Four swinging buckets of a bench centrifuge hang on this rotor, which sits on the motor's shaft. Heights count from the large end of the shaft's cone.

- Shaft: 1:2.5 cone, 20 mm at z = 0, then M8 up to z = 35. A 4 mm cross pin, 30 long, at z = 6.5 drives the rotor.
- A nut with a 19 mm flange is tightened to 5 N·m. It must not start if the rotor has missed the pin.
- Buckets pivot at radius 70, z = 63, every 90°, each between two steel pegs. A peg has a 10.01 mm shank, 17 long with its 1 mm undercut, behind a collar that seats 30 mm from the bucket's centre.
- Buckets are 58 mm wide and drop in from above. Swung out 90°, their tube caps reach in to radius 23 and down to z = 45.
- At 4,400 rpm each peg pulls outward with 4 kN.
- A fixed rubber hood below reaches z = −2.
- It lifts off by hand and is autoclaved at 121 °C.
- 3,000 a year.

Each arm holds pegs of two neighbouring buckets, which pull at right angles: 4 × √2 = 5.7 kN. That calls for a strong, light alloy, 7075-T6. Cut from solid, the yoke would start as 5 kg of bar, 180 mm across and 72 high, and most would become chips. At 3,000 a year I forge it, machine the faces that matter and hard anodise it.

Slots 60 mm wide give the buckets 1 mm a side. Their 14 mm corners spread the stress where the arms narrow to 27 mm; strength at speed is to be tested. The middle is dished, so that the hub ends at z = 33, below the swinging caps.

The arms are 17 mm thick at the pegs and hold the whole shank. Pockets behind let the drill enter nearly square. The 10 mm holes grip by 0.01 mm, but at 121 °C aluminium outgrows steel by about 0.013, so a retaining compound must hold the pegs.

The pin's slot is 9 mm deep. A yoke resting on the pin stands 8.5 mm high, which puts the nut's seat at 35.5, above the shaft's end.

The part in CadQuery (millimetres):

```python
"""Yoke. Heights here are 110 more than in the brief: the large end of the shaft's cone is at z = 110."""

import math
import cadquery as cq

CONE_D = 20
CONE_TOP_D = 12
CONE_L = 20
DRIVE_SLOT = (34, 4.2, 9)
PIVOT_R = 70
PIVOT_Z = 173
YOKE_R, YOKE_TOP, YOKE_BOTTOM, YOKE_BELLY_R = 90, 182, 112, 34
DISH_R, DISH_CORNER, DISH_LIP_R, HUB_SLOPE = 68, 24, 10, 14
HUB_BOTTOM, HUB_R, HUB_TOP, HUB_FLAT_R, HUB_RING = 110, 18, 141, 30, (13.5, 143)
NUT_SEAT = 137
NUT_WELL_R = 11
SLOT_W, SLOT_END, SLOT_CORNER = 60, 41, 14
RELIEF_SIDE, RELIEF_FLOOR, RELIEF_TOP, RELIEF_CORNER = 47, 79, 179, 10.5
PEG_SHANK = 10


def outline(points, radii=None):
    """A closed polygon; radii: {corner's number: radius}."""
    shape = cq.Sketch().polygon([*points, points[0]])
    for k, r in (radii or {}).items():
        shape = shape.vertices(cq.selectors.NearestToPointSelector((*points[k], 0))).fillet(r).reset()
    return shape


def yoke_section():
    (ring_r, ring_top), floor = HUB_RING, HUB_TOP - (DISH_R - HUB_FLAT_R) * math.tan(math.radians(HUB_SLOPE))
    points = [(CONE_D / 2, HUB_BOTTOM), (HUB_R, HUB_BOTTOM), (HUB_R + 4, YOKE_BOTTOM), (YOKE_R, YOKE_BOTTOM), (YOKE_R, YOKE_TOP), (DISH_R, YOKE_TOP), (DISH_R, floor),
              (HUB_FLAT_R, HUB_TOP), (ring_r, HUB_TOP), (ring_r, ring_top), (NUT_WELL_R, ring_top), (NUT_WELL_R, NUT_SEAT),
              (CONE_TOP_D / 2, NUT_SEAT), (CONE_TOP_D / 2, HUB_BOTTOM + CONE_L)]
    return outline(points, {3: YOKE_BELLY_R, 4: 1, 5: DISH_LIP_R, 6: DISH_CORNER})


def yoke_slot():
    return outline([(SLOT_END, -SLOT_W / 2), (YOKE_R + 30, -SLOT_W / 2), (YOKE_R + 30, SLOT_W / 2), (SLOT_END, SLOT_W / 2)], {0: SLOT_CORNER, 3: SLOT_CORNER})


def yoke_relief():
    """The pocket in the back of an arm, from which the pegs' holes are drilled."""
    corner = RELIEF_FLOOR * math.sqrt(2) - RELIEF_SIDE
    return outline([(RELIEF_SIDE, corner), (corner, RELIEF_SIDE), (110, RELIEF_SIDE), (110, 110), (RELIEF_SIDE, 110)], {0: RELIEF_CORNER, 1: RELIEF_CORNER})


yoke = cq.Workplane("XZ").placeSketch(yoke_section()).revolve(360, (0, 0, 0), (0, 1, 0))

base = cq.Workplane("XY", origin=(0, 0, HUB_BOTTOM))
slot = base.placeSketch(yoke_slot()).extrude(YOKE_TOP - HUB_BOTTOM)
relief = base.placeSketch(yoke_relief()).extrude(RELIEF_TOP - HUB_BOTTOM)
peg_hole = cq.Workplane("XZ", origin=(PIVOT_R, 0, PIVOT_Z)).circle(PEG_SHANK / 2).extrude(RELIEF_SIDE + 2, both=True)
for tool in (slot, relief, peg_hole):
    for angle in (45, 135, 225, 315):
        yoke = yoke.cut(tool.rotate((0, 0, 0), (0, 0, 1), angle))

# takes the shaft's cross pin
yoke = yoke.cut(cq.Workplane("XY", origin=(0, 0, HUB_BOTTOM)).slot2D(*DRIVE_SLOT[:2]).extrude(DRIVE_SLOT[2]))

result = yoke
```
